This is the upper deck of a quadcopter; the battery is strapped on it. Positions are from the aircraft's centre, x to the nose, in mm.

- It rests on eight 6 mm posts, tapped M3, at (69, ±15.25), (±35.5, ±10) and (-86, ±10).
- It catches two upright camera plates by tabs 3.2 long, 2.5 thick and 2.9 high, at (73.4, ±10.75).
- Between them a lens of 13.6 diameter tilts up, and its rim rises above the deck's underside.
- At the tail, two 4 mm battery leads rise at (-83, ±3). Behind them an antenna holder, 9.8 wide, stands 2.4 above the deck's underside.
- It must lift off without unplugging anything.
- The pack must lie flat. In a burst of thrust it presses with 92 N.
- Outdoor use; 5,000 a year.

The deck is a flat plate with many openings, so I rout it from 3 mm phenolic laminate, which needs no tooling. The screws are countersunk, and the pack lies on a flat face.

Both ends have open notches. The one at the nose is 16.8 mm wide and gives the lens room to tilt. The one at the tail is 11 mm wide and open to the rear, so the deck lifts off past the leads and the antenna holder. The camera plates' slots are 5 by 2.7 mm, 0.2 mm wider than the tab. In a slot of 4.2 mm, the corner radii of 0.8 mm would meet the tab's square corners after only 0.04 mm to either side, which is less than routing holds. The length of 5 mm frees the whole 0.2 mm. Between the slot and the nose screw's countersink, 0.8 mm of laminate stays at the top face and 2.4 mm at the underside.

Twelve triangular windows save mass between the middle posts. The weakest section there keeps about 11 mm of width. With 92 N spread over the 71 mm span, the moment is 92 × 71 / 8 = 0.82 N m, which gives about 49 MPa, roughly half of what the laminate bears. The triangles' corners have a radius of 0.8 mm, so a 1.5 mm cutter can follow them.

The model, in FreeCAD:

```python
"""Top plate."""

import math
import FreeCAD as App
import Part
from FreeCAD import Vector

SIDES = (-1, 1)
DECK_T = 3
CHEEK_T = 2.5
SINK_D = 6.4
M3_CLEAR = 3.2
NOSE_POST = (69, 15.25)
ARM_POST = (35.5, 10)
TAIL_POST = (-86, 10)
TOP_EDGE = [(-80.8, 0, 0), (-80.8, 5.5, 3.5), (-92.5, 5.8, 1), (-94, 9.5, 2), (-89, 13.2, 4), (-77, 15, 2), (-70, 9.7, 3), (-44.5, 11.9, 3), (-38.5, 16, 2), (-31, 15.3, 1.5),
            (-29.5, 13, 1.5), (-6, 12.8, 2), (-4, 13.4, 2), (4, 13.4, 2), (6, 12.8, 2), (29.5, 13, 1.5), (31, 15.3, 1.5), (39, 16, 2), (41.5, 14.5, 2), (59.5, 14.5, 2),
            (64.5, 19, 3), (73.5, 19, 7), (77.8, 12, 4), (77.8, 8.4, 0.6), (69.2, 8.4, 7.5), (69.2, 0, 0)]
LATTICE = [[(1.7, 1.4), (11.5, 1.4), (1.7, 10.2)], [(5.8, 9.6), (15, 1.9), (24, 9.6)], [(18, 1.4), (35.3, 1.4), (28.2, 9.4)]]
LATTICE_R = 0.8
TAIL_HATCH = [(-67, 0, 3), (-64.5, 4.4, 1.5), (-39.5, 6.4, 2), (-38, 0, 8)]
TAIL_EYE_X, TAIL_EYE_D = -74, 7
STRAP_SLOT_X, STRAP_SLOT = 42.2, (14.5, 3.4)
GILL_X, GILL_Y, GILL_PITCH, GILL_COUNT, GILL, GILL_ANGLE = 53.7, 10.5, 6.1, 3, (4, 2.2), 55
BROW_SLOT = [(58, 6.6), (61.5, 1.5), (68.5, 3.8)]
CAMERA_W = 19
CHEEK_Y = (CAMERA_W + CHEEK_T) / 2
TOP_TAB = (73.4, 3.2)
TAB_PLAY, TAB_END_PLAY, RELIEF_D = 0.2, 1.8, 1.6  # the end play keeps the slot's round corners off the tab's square ones


def both_sides(half):
    """A whole outline from its left half."""
    return half + [(x, -y, *r) for x, y, *r in reversed(half) if y]


def prism(edges):
    """The deck's thickness of a closed outline."""
    return Part.Face(Part.Wire(edges)).extrude(Vector(0, 0, DECK_T))


def rounded(corners, radius=0):
    """A polygon whose corners are rounded, each by its own radius or by the one given."""
    corners = [(Vector(c[0], c[1], 0), c[2] if len(c) > 2 else radius) for c in corners]
    turns = []
    for (before, _), (at, r), (after, _) in zip(corners[-1:] + corners, corners, corners[1:] + corners[:1]):
        a, b = (at - before).normalize(), (after - at).normalize()
        half_turn = a.getAngle(b) / 2
        setback = r * math.tan(half_turn)
        middle = at
        if setback > 1e-6:
            middle = at + (b - a).normalize() * (r / math.cos(half_turn) - r)
        turns.append((at - a * setback, middle, at + b * setback))
    edges = []
    for (start, middle, end), following in zip(turns, turns[1:] + turns[:1]):
        if (end - start).Length > 1e-6:
            edges.append(Part.Arc(start, middle, end).toShape())
        if (following[0] - end).Length > 1e-6:
            edges.append(Part.LineSegment(end, following[0]).toShape())
    return prism(edges)


def slot(x, y, length, width, angle):
    """A round-ended slot of the given overall length, turned about its centre."""
    r = width / 2
    c = length / 2 - r
    shape = prism([
        Part.LineSegment(Vector(-c, -r, 0), Vector(c, -r, 0)).toShape(),
        Part.Arc(Vector(c, -r, 0), Vector(c + r, 0, 0), Vector(c, r, 0)).toShape(),
        Part.LineSegment(Vector(c, r, 0), Vector(-c, r, 0)).toShape(),
        Part.Arc(Vector(-c, r, 0), Vector(-c - r, 0, 0), Vector(-c, -r, 0)).toShape(),
    ])
    shape.Placement = App.Placement(Vector(x, y, 0), App.Rotation(Vector(0, 0, 1), angle))
    return shape


def pair(corners, radius):
    """A window and its mirror image across the centre line."""
    return [rounded([(x, side * y) for x, y in corners], radius) for side in SIDES]


def across(*places):
    return [(x, side * y) for x, y in places for side in SIDES]


def fore_and_aft(place):
    return across(place, (-place[0], place[1]))


def tab_slots(tab):
    dx, dy = (tab[1] + TAB_END_PLAY) / 2, (CHEEK_T + TAB_PLAY) / 2
    return [rounded([(x - dx, y - dy), (x + dx, y - dy), (x + dx, y + dy), (x - dx, y + dy)], RELIEF_D / 2)
            for x, y in across((tab[0], CHEEK_Y))]


def countersunk_hole(x, y):
    sink_depth = (SINK_D - M3_CLEAR) / 2  # 90 degree countersink
    shank = Part.makeCylinder(M3_CLEAR / 2, DECK_T - sink_depth, Vector(x, y, 0))
    sink = Part.makeCone(M3_CLEAR / 2, SINK_D / 2, sink_depth, Vector(x, y, DECK_T - sink_depth))
    return shank.fuse(sink)


POSTS = across(NOSE_POST, TAIL_POST) + fore_and_aft(ARM_POST)

plate = rounded(both_sides(TOP_EDGE))

cutouts = []
for window in LATTICE:
    for end in SIDES:
        cutouts += pair([(end * x, y) for x, y in window], LATTICE_R)
cutouts += pair(BROW_SLOT, LATTICE_R)
cutouts.append(rounded(both_sides(TAIL_HATCH)))
cutouts += tab_slots(TOP_TAB)
cutouts.append(Part.makeCylinder(TAIL_EYE_D / 2, DECK_T, Vector(TAIL_EYE_X, 0, 0)))
cutouts.append(slot(STRAP_SLOT_X, 0, *STRAP_SLOT, 90))
for side in SIDES:
    for i in range(GILL_COUNT):
        x = GILL_X + (i - (GILL_COUNT - 1) / 2) * GILL_PITCH
        cutouts.append(slot(x, side * GILL_Y, *GILL, side * GILL_ANGLE))
cutouts += [countersunk_hole(x, y) for x, y in POSTS]

result = plate.cut(cutouts).removeSplitter()
Part.show(result)
```
